This box holds a walking toy's drive; a lid closes it at z 12 (x forward, y up, z across). Crank hubs, 7 mm, turn at (−38, 14) and (34, 14), webs from z −14.2. The hubs end at z −9.3. Their shafts run on to like bearings in the lid and carry the output gears, 19 mm across: rims from z −9, dished 13.5 mm wide to −7.3, with 6.9 mm hubs from −9.2. Gear pins, 2 x 26 mm, centred on z 0, stand at (−20, 14), (−2, 14), (16, 14), (−11.5, 27.5) and (1.4, 33). The gears start at z −9.2 on the first three, then −3.2 and 0.1. The motor, 20 mm across, 15 over flats, 25 long, has its front at (15.4, 34.2), z 2. Slotted leg carriers slide at z −17.3 to −20.3 on fixed 5 mm points at (−37.2, −1) and (36.3, −0.8), pushing 97 N sideways and 50 N outward. Setting pins, 1.5 mm, enter at (−32.1, 14) and (28.1, 14). It stands at y −6 on x −55 and 51, z ±7, and carries a board at y 52, x −17 and 25, z ±8. The tail's guide, with its screw, reaches forward to x −30 and down to y 27.6. Tapping screws: 2.6 x 10 for lid and feet, 2.2 x 6.5 for the board, and 2.3 x 5 with 7 mm washer heads to hold the carriers on. Yearly: 50,000.

All the axes run along z, so I mould the box in ABS and draw it that way: bearings, pin seats and posts come from one mould and keep their spacing. Only the board's bosses and the holes in the feet lie across the draw and need slides. Walls are 2 mm, the motor cup's 1.4 to 1.7 mm.

The leg posts work hardest. Each is 5 mm across on a 7 mm boss, and the carrier pushes 4.8 mm out from the wall. With the boss cored to 3.4 mm, that is 97 x 4.8 / 31.8 = 15 MPa, and a rib 17 mm long braces it along the stride.

The crank bearings reach 6.5 mm inward. The crank hubs fill 4.7 mm of that, and the rest centres the output gears until the cranks are on. With at least 0.16 mm of play, so short a hub could rock by 2° on its own; the shaft's other bearing, in the lid, keeps it straight. The motor lies in a cup that sticks out through the wall. The cup has draft, which would let the motor wander, so two small ribs without draft grip the can and keep its pinion in mesh.

The holes for the setting pins are cored at 1.6 mm; at 1.5 mm, the pins' own size, the pins would bind. They go on into the output gears, so I ask the gears' designer for 1.6 mm holes too.

The model, in CadQuery:

```python
"""Gearbox case."""

import math
import cadquery as cq

DRAFT, LEAST_DRAFT = 0.7, 0.55
BOSS_D, PILOT_D, CLEAR_D = 5.2, 2.0, 2.8  # for 2.6 tapping screws
SMALL_BOSS_D = 4.4
SMALL_PILOT_D = 1.7
LEGS = {
    "Front": dict(shaft=34, lean=9),
    "Rear": dict(shaft=-38, lean=3),
}
SHAFT_Z = 14
GUIDE_DROP = 15
CRANK_ANGLE = 180
PIN_D = 5
CARRIER_Z = 17.3
CARRIER_T = 3
POST_END = CARRIER_Z + CARRIER_T + 0.1
END_PLAY = 0.3
MODULE = 0.5
PINION_TEETH, WHEEL_TEETH, CLUTCH_TEETH, ROW_TEETH = 10, 46, 56, 36
TRAIN_ANGLES = (125, 23, 5)  # from the clutch to the second gear, on to the first, on to the motor
CASE_OUTLINE = [(-50, -6), (46, -6), (46, 26), (30, 48), (-20, 48), (-26.5, 38), (-26.5, 26.5), (-50, 26.5)]  # notched for the tail's guide
CASE_BOTTOM, CASE_TOP, CASE_HALF, CASE_WALL = CASE_OUTLINE[0][1], CASE_OUTLINE[3][1], 14, 2
CASE_INSIDE = CASE_HALF - CASE_WALL
CASE_SCREWS = [(-22, 0.5), (18, 0.5), (-29, 23), (34, 29)]
DRIVE_SCREWS, LUG_T = [(x, y) for x in (51, -55) for y in (7, -7)], 2
AXLE_D = 2
AXLE_LENGTH = 26
JOURNAL_D = 7
TIMING_R, TIMING_D = 5.9, 1.5  # a setting pin through the case holds each output gear while the wheels between them go in
ROW_Z = -9
ROW_DISH = 1.7
HUB_END = 9.3
SECOND_Z, FIRST_Z = -3.2, 0.1
GATE_RELIEF = (3.4, 0.6)  # across and deep, in each boss that faces the gate on a gear's hub; its stub runs free there
MOTOR_Z = 2
MAIN_BOARD_Z = 52
MAIN_SCREWS = [(x, y) for x in (-17, 25) for y in (8, -8)]
SIDES = (1, -1)
X, Y, Z = cq.Vector(1, 0, 0), cq.Vector(0, 1, 0), cq.Vector(0, 0, 1)


def polar(centre, radius, angle):
    return centre[0] + radius * math.cos(math.radians(angle)), centre[1] + radius * math.sin(math.radians(angle))


def crank_angle(end, side):
    """Diagonal legs step together."""
    return CRANK_ANGLE + 180 * ((end == "Front") != (side > 0))


ROW = [(LEGS["Rear"]["shaft"] + k * MODULE * ROW_TEETH, SHAFT_Z) for k in range(5)]
SECOND_AT = polar(ROW[2], MODULE * (CLUTCH_TEETH + PINION_TEETH) / 2, TRAIN_ANGLES[0])
FIRST_AT = polar(SECOND_AT, MODULE * (WHEEL_TEETH + PINION_TEETH) / 2, TRAIN_ANGLES[1])
MOTOR_AT = polar(FIRST_AT, MODULE * (WHEEL_TEETH + PINION_TEETH) / 2, TRAIN_ANGLES[2])
AXLES = [*ROW[1:4], SECOND_AT, FIRST_AT]
GUIDES = {end: polar((leg["shaft"], SHAFT_Z), GUIDE_DROP, leg["lean"] - 90) for end, leg in LEGS.items()}


def peg(at, way, d, length, draft=DRAFT):
    """A boss, pin or cored hole, d across where it starts; it widens along its way by the draft."""
    at, grown = cq.Vector(*at), d / 2 + length * math.tan(math.radians(draft))
    return cq.Solid.makeCone(d / 2, grown, length, at, way) if draft else cq.Solid.makeCylinder(d / 2, length, at, way)


def rib(at, way, length, width, height, draft=DRAFT):
    """A rib, pad or pocket, length x width where it starts; it widens along its way by the draft."""
    grown = height * math.tan(math.radians(draft))
    frame = cq.Plane(origin=at, xDir=X, normal=X.cross(way))
    wedge = cq.Solid.makeWedge(length, height, width, -grown, -grown, length + grown, width + grown)
    return wedge.translate(cq.Vector(-length / 2, 0, -width / 2)).moved(frame.location)


def pilot(at, way, d, length):
    """A cored hole for a tapping screw; it narrows from its mouth."""
    return peg(at, way, d + 0.1, length, -LEAST_DRAFT)


def case_outline(inset=0.0):
    outline = cq.Wire.makePolygon([cq.Vector(x, y, 0) for x, y in CASE_OUTLINE], close=True)
    corners = [corner for corner in outline.Vertices() if corner.Y > 0 and (corner.X, corner.Y) != CASE_OUTLINE[6]]
    outline = outline.fillet2D(5, corners)
    return outline.offset2D(-inset, "intersection")[0] if inset else outline


def case_block(inset, length):
    """The outline from the case's open face down; it narrows by the draft."""
    mouth = case_outline(inset).moved(cq.Location((0, 0, CASE_INSIDE)))
    end = case_outline(inset + length * math.tan(math.radians(LEAST_DRAFT))).moved(cq.Location((0, 0, CASE_INSIDE - length)))
    return cq.Solid.makeLoft([mouth, end], True)


def motor_outline(z, grow=0.0):
    """The 130 can: 20 across, 15 over the flats."""
    r, h = 10 + grow, 7.5 + grow
    x = math.sqrt(r**2 - h**2)
    return (
        cq.Workplane(origin=(*MOTOR_AT, z))
        .moveTo(x, -h)
        .threePointArc((r, 0), (x, h))
        .lineTo(-x, h)
        .threePointArc((-r, 0), (-x, -h))
        .close()
    )


def case_wall():
    """Bearings, guide posts and their bosses on the closed face of the gearbox."""
    shoulder = POST_END - CARRIER_T - END_PLAY
    mouth = ROW_Z + ROW_DISH - 0.2  # the case's bearings reach up into the output gears' dishes
    adds = [peg((x, y, mouth), -Z, JOURNAL_D + 3, CASE_INSIDE + 0.5 + mouth, LEAST_DRAFT) for x, y in (ROW[0], ROW[4])]
    cuts = [peg((x, y, -CASE_HALF), Z, JOURNAL_D + 0.16, CASE_HALF + mouth, LEAST_DRAFT) for x, y in (ROW[0], ROW[4])]
    for x, y in GUIDES.values():
        adds += [peg((x, y, -shoulder), Z, PIN_D + 2, 4), peg((x, y, -POST_END), Z, PIN_D - 0.05, 4, LEAST_DRAFT)]
        adds.append(rib((x, y, 0.2 - shoulder), Z, 17, 1.6, 3.6))  # braces the post along the stride
        cuts += [pilot((x, y, -POST_END), Z, SMALL_PILOT_D, 5.6), peg((x, y, 1 - CASE_INSIDE), -Z, 3.4, 3.2, -DRAFT)]
    ends = [-HUB_END - 0.1] * 3 + [SECOND_Z - 0.2, FIRST_Z - 0.2]
    for (x, y), z in zip(AXLES, ends):
        adds.append(peg((x, y, z), -Z, 4.4, CASE_INSIDE + 0.5 + z))
        cuts.append(peg((x, y, -AXLE_LENGTH / 2 - 0.05), Z, AXLE_D + 0.04, AXLE_LENGTH / 2 + 0.05 + z, LEAST_DRAFT))
        if (x, y) not in (ROW[1], ROW[3]):  # the idlers' gates face the lid, the other gears' the case
            cuts.append(peg((x, y, z), -Z, *GATE_RELIEF, -DRAFT))
    return adds, cuts


def motor_cup(grow):
    """The room for the motor's can, grown by so much."""
    length = 22.5 + grow
    start = motor_outline(MOTOR_Z - 25 - grow, 0.05 + grow).val()
    end = motor_outline(MOTOR_Z - 2.5, 0.05 + grow + length * math.tan(math.radians(LEAST_DRAFT))).val()
    return cq.Solid.makeLoft([start, end], True)


def upright_holes():
    """Screw holes across the case's draw: in the lugs, and in the main board's bosses."""
    lugs = [peg((x, CASE_BOTTOM - 1, -y), Y, CLEAR_D, LUG_T + 2, 0) for x, y in DRIVE_SCREWS]
    return lugs + [pilot((x, MAIN_BOARD_Z, -y), -Y, SMALL_PILOT_D, 7) for x, y in MAIN_SCREWS]


depth, (adds, cuts) = CASE_HALF + CASE_INSIDE, case_wall()
case = case_block(0, depth).cut(case_block(CASE_WALL, 2 * CASE_INSIDE)).clean()
for x, _ in DRIVE_SCREWS[::2]:  # lugs
    case = case.fuse(rib((x - math.copysign(1.2, x), CASE_BOTTOM + LUG_T / 2, CASE_INSIDE), -Z, 10, LUG_T, depth, -LEAST_DRAFT)).clean()
case = case.fuse(*[peg((x, MAIN_BOARD_Z, -y), -Y, SMALL_BOSS_D, MAIN_BOARD_Z - CASE_TOP + 1) for x, y in MAIN_SCREWS]).clean()
case = case.fuse(*[peg((x, y, CASE_INSIDE), -Z, BOSS_D, depth - 1, LEAST_DRAFT) for x, y in CASE_SCREWS]).clean()
case = case.fuse(motor_cup(1.7).intersect(cq.Solid.makeBox(120, 60, 30 - CASE_INSIDE, cq.Vector(-60, 0, -30)))).clean()
case = case.fuse(motor_outline(-CASE_INSIDE, 1.8).extrude(CASE_INSIDE + MOTOR_Z - 2.5, taper=DRAFT).val()).clean()
case = case.fuse(*adds, rib((FIRST_AT[0] + 1.8, FIRST_AT[1], MOTOR_Z - 2.6), -Z, 3.6, 3.6, CASE_INSIDE)).clean()
case = case.cut(motor_cup(0), *cuts).clean()
case = case.fuse(*[peg((MOTOR_AT[0] + side * 10.6, MOTOR_AT[1], MOTOR_Z - 25), Z, 1.2, 22, 0) for side in SIDES]).clean()  # ribs without draft, which keep the pinion in mesh

# for the motor's end bearing and its two tags
bearing = cq.Workplane(origin=(*MOTOR_AT, MOTOR_Z - 25)).circle(5.15).extrude(-2)
tags = cq.Workplane(origin=(*MOTOR_AT, MOTOR_Z - 25)).rect(16, 4).extrude(-2)

result = (
    cq.Workplane(obj=case)
    .cut(bearing.union(tags))
)
holes = [pilot((x, y, CASE_INSIDE), -Z, PILOT_D, 9) for x, y in CASE_SCREWS]
heads = [peg((x, y, -CASE_HALF), Z, 3.4, depth - 10.5, -LEAST_DRAFT) for x, y in CASE_SCREWS]
timing = [peg((*polar((leg["shaft"], SHAFT_Z), TIMING_R, crank_angle(end, 1)), -CASE_HALF), Z, TIMING_D + 0.1, CASE_WALL + 0.5, 0) for end, leg in LEGS.items()]
for hole in [*holes, *heads, *timing, *upright_holes()]:
    result = result.cut(hole)
```
